This is the cover for the back of a body-powered prosthetic hand; 30 are needed a year. Measure from the wrist face on the wrist's axis: x to the fingers, y to the little finger, z out of the back.

- It meets the palm cover at z = 0.
- It fits over a wrist plate 67.1 wide and 19.6 high above z = 0, from x = 0 to 10, with M3 screws at x = 5.5, y = −12, 0 and 12.
- Frame bosses take screws near (64, −42), (70, −50), (77, −51) and (66, 52).
- It anchors four finger-opening springs, up to 14 N each, near (79, −37), (85, −15), (88, 18) and (77, 42). They run forward to the fingers and must not rub.
- A post 17.6 high sweeps x 24 to 59, y −3 to 8 underneath. Its return spring, 8 across, runs forward from it and sweeps x 33 to 85, y −5 to 8; its top is at z = 19.7.
- Width is at most 130.
- It meets knocks, rain and sweat. No hardened mould is available.

The shell needs toughness more than stiffness, since each spring pulls only 14 N. HDPE sheet, heat-formed over a block, suits 30 a year and shrugs off sweat and knocks. The wall is 2.4 mm. The sides lean 4° so that the shell leaves its block, and nothing is undercut.

At the wrist the inside follows the plate closely, so the three screws there hold it without distorting it. At the knuckles it swells to 112 mm wide and 28.5 high. Over the moving post it is at least 22 high outside, which clears the post by about 2. The post's return spring stands higher: at x = 33, where it comes furthest back, the inside is 20.9 high and clears it by only about 1.

The front edge is routed in four scallops. At the springs it falls back to about x = 86 to 96; between them it runs on to 105 to 108, covering the frame. The scallops' corners are rounded, up to 4.5 mm, for the cutter.

Screw holes are 3.4 mm, drilled square to the skin. A 1.7 mm pilot beside the middle finger's anchor takes a small keeper screw. A shallow furrow and a lap groove 0.5 deep mark the surface.

CAD program (build123d, mm):

```python
"""Back shell."""

import math
from functools import cache
from build123d import *

M3_CLEAR = 3.4
SHELL = [(0, -36, 36, 22, 2.1, 21, 2.1), (11, -36, 36, 22, 2.1, 21, 2.1), (30, -45, 45, 23, 2.2, 21, 2.9), (50, -54, 51, 26, 2.7, 21, 3.7),
         (70, -57, 54, 28.5, 3.1, 21, 4), (88, -57, 55, 27, 3.1, 21, 4), (111, -53, 54, 18.5, 3.1, 21, 4)]
WALL = 2.4
DRAFT = 4
SHELL_GAP = 0.4
EDGE_R = 4.5
CREASE, CREASE_TURN, CREASE_WIDE, CREASE_DEEP = (12, 80), 118, 9, 1.2  # the furrow between the back and the thumb's mound: from x to x, at which turn
SCALLOPS = [(85, -66), (85, -50), (87.5, -45), (86, -38), (93, -31), (105, -28), (107, -20), (94, -17), (95, -3), (108, -1), (108, 7), (95, 9), (96, 24),
            (107, 27), (105, 37), (88, 41), (90, 50), (90, 64)]
ANCHORS = {"index": (79, 126), "middle": (85, 105), "ring": (88, 70), "little": (77, 45)}
THENAR_SCREWS = [(64, 133), (69.5, 143), (77, 146)]
SIDE_SCREWS = [(1, 66, 16), (-1, 74, 48), (-1, 72, 168)]  # side first
KEEPER = (80.5, 101)
KEEPER_PILOT = 1.7
LAP = (2, 0.5, [(99, 61), (91, 58), (85, 53), (82.5, 45), (83, 35), (86, 27)])  # the lap seam round the little finger's scallop: wide, deep, and its (x, turn)
WRIST_X, WRIST_STUDS, WRIST_SCREWS = 5.5, (70, 90, 110), (62, 75, 105, 118)


def point(place, *xyz):
    return (place * Pos(*xyz)).position


def rounded(points, radius):
    """A path through the points, with its corners rounded as far as its legs allow."""
    points, edges = [Vector(p) for p in points], []
    at = points[0]
    for k in range(1, len(points) - 1):
        back, on = points[k - 1] - points[k], points[k + 1] - points[k]
        half = math.radians(back.get_angle(on)) / 2
        share = lambda leg, end: leg.length * (0.9 if end else 0.49)
        leg = min(radius / math.tan(half), share(back, k == 1), share(on, k == len(points) - 2))
        a, b, r = points[k] + back.normalized() * leg, points[k] + on.normalized() * leg, leg * math.tan(half)
        crown = points[k] + (back.normalized() + on.normalized()).normalized() * (r / math.sin(half) - r)
        edges += [Edge.make_line(at, a), Edge.make_three_point_arc(a, crown, b)]
        at = b
    return Wire([*edges, Edge.make_line(at, points[-1])])


def pipe(path, d):
    return Solid.sweep(Face(Wire.make_circle(d / 2, Plane(path @ 0, z_dir=path % 0))), path)


def smooth(rows, x):
    """The row at x, on curves that pass through the rows and never overshoot them."""
    k = max(0, min(len(rows) - 2, sum(r[0] <= x for r in rows) - 1))
    rates = [[(v - u) / (b[0] - a[0]) for u, v in zip(a, b)] for a, b in zip(rows, rows[1:])]
    slopes = [rates[0], *([2 * p * q / (p + q) if p * q > 0 else 0 for p, q in zip(a, b)] for a, b in zip(rates, rates[1:])), rates[-1]]
    h = rows[k + 1][0] - rows[k][0]
    t = (x - rows[k][0]) / h
    return [(1 + 2 * t) * (1 - t) ** 2 * a + t * (1 - t) ** 2 * h * p + t * t * (3 - 2 * t) * b + t * t * (t - 1) * h * q
            for a, b, p, q in zip(rows[k], rows[k + 1], slopes[k], slopes[k + 1])]


def skin(side, x, turn):
    """A point of the back (side 1) or the palm (-1); turn runs from 0 at the little finger's seam to 180 at the thumb's."""
    _, y0, y1, *rest = smooth(SHELL, x)
    high, n = rest[:2] if side > 0 else rest[2:]
    c, s = math.cos(math.radians(turn)), math.sin(math.radians(turn))
    r = (abs(c) ** n + abs(s) ** n) ** (-1 / n)
    half = (y1 - y0) / 2 - math.tan(math.radians(DRAFT)) * high * r * s
    if side > 0 and CREASE[0] < x < CREASE[1]:
        r -= CREASE_DEEP / high * math.sin(math.pi * (x - CREASE[0]) / (CREASE[1] - CREASE[0])) ** 2 * math.exp(-((turn - CREASE_TURN) / CREASE_WIDE) ** 2)
    return Vector(x, (y0 + y1) / 2 + half * r * c, side * high * r * s)


def outward(side, x, turn):
    across, along = skin(side, x, turn + 0.1) - skin(side, x, turn - 0.1), skin(side, x + 0.1, turn) - skin(side, x - 0.1, turn)
    return across.cross(along).normalized() * side


@cache
def seat(side, x, turn):
    """The place of a screw's head on a shell, Z outward."""
    return Plane(skin(side, x, turn), z_dir=outward(side, x, turn)).location


def shell_points(side, x, inset, step=6):
    """The outline across X from seam to seam, inset from the skin."""
    points = []
    for turn in range(0, 181, step):
        n = outward(side, x, turn)
        points.append(skin(side, x, turn) - Vector(0, n.Y, n.Z) * (inset / (1 - n.X ** 2)))
    for k, toward in ((0, 1), (-1, -1)):
        points[k] += Vector(0, toward * side * math.tan(math.radians(DRAFT)), -1) * points[k].Z
    return points


def shell_section(side, x, inset, past):
    points, lean = shell_points(side, x, inset), math.tan(math.radians(DRAFT))
    feet = [points[-1] + Vector(0, -lean, -side) * past, points[0] + Vector(0, lean, -side) * past] if past else []
    corners = [points[-1], *feet, points[0]]
    return Wire([Edge.make_spline(points, parameters=list(range(len(points)))), *(Edge.make_line(a, b) for a, b in zip(corners, corners[1:]))])


@cache
def dome(side, inset=0.0, past=0.0):
    """The solid under a shell's skin, or under its inside; it runs on by past beyond the seam and both ends."""
    first, last, steps = SHELL[0][0] - past, SHELL[-1][0] + past, 26
    return Solid.make_loft([shell_section(side, first + (last - first) * k / steps, inset, past) for k in range(steps + 1)])


def front_edge(corners):
    """All that is trimmed off ahead of a shell's front edge."""
    with BuildSketch() as ahead:
        with BuildLine():
            add(rounded(corners, EDGE_R))
            Polyline(corners[-1], (130, corners[-1][1]), (130, corners[0][1]), corners[0])
        make_face()
    return ahead.sketch


def shell_holes(side):
    if side > 0:
        spots = [*ANCHORS.values(), *THENAR_SCREWS, *((WRIST_X, turn) for turn in WRIST_STUDS)]
    else:
        spots = [(WRIST_X, turn) for turn in WRIST_SCREWS]
    return [seat(side, *spot) for spot in spots] + [seat(*spot) for spot in SIDE_SCREWS if spot[0] == side]


def shell_half(side, edge):
    with BuildPart() as shell:
        add(dome(side))
        add(dome(side, WALL, 2), mode=Mode.SUBTRACT)
        Box(300, 200, SHELL_GAP, mode=Mode.SUBTRACT)
        extrude(front_edge(edge), 40, both=True, mode=Mode.SUBTRACT)
        with Locations(*shell_holes(side)):
            Cylinder(M3_CLEAR / 2, 3 * WALL, mode=Mode.SUBTRACT)
    return shell.part


def lap_path():
    """The line that the centre of the seam's round groove follows."""
    wide, deep, spots = LAP
    plan = Edge.make_spline([Vector(spot) for spot in spots])
    return Wire([Edge.make_spline([point(seat(1, (plan @ (k / 12)).X, (plan @ (k / 12)).Y), 0, 0, wide / 2 - deep) for k in range(13)])])


with BuildPart() as shell:
    add(shell_half(1, SCALLOPS))
    add(pipe(lap_path(), LAP[0]), mode=Mode.SUBTRACT)
    with Locations(seat(1, *KEEPER)):
        Cylinder(KEEPER_PILOT / 2, 3 * WALL, mode=Mode.SUBTRACT)

result = shell.part
```
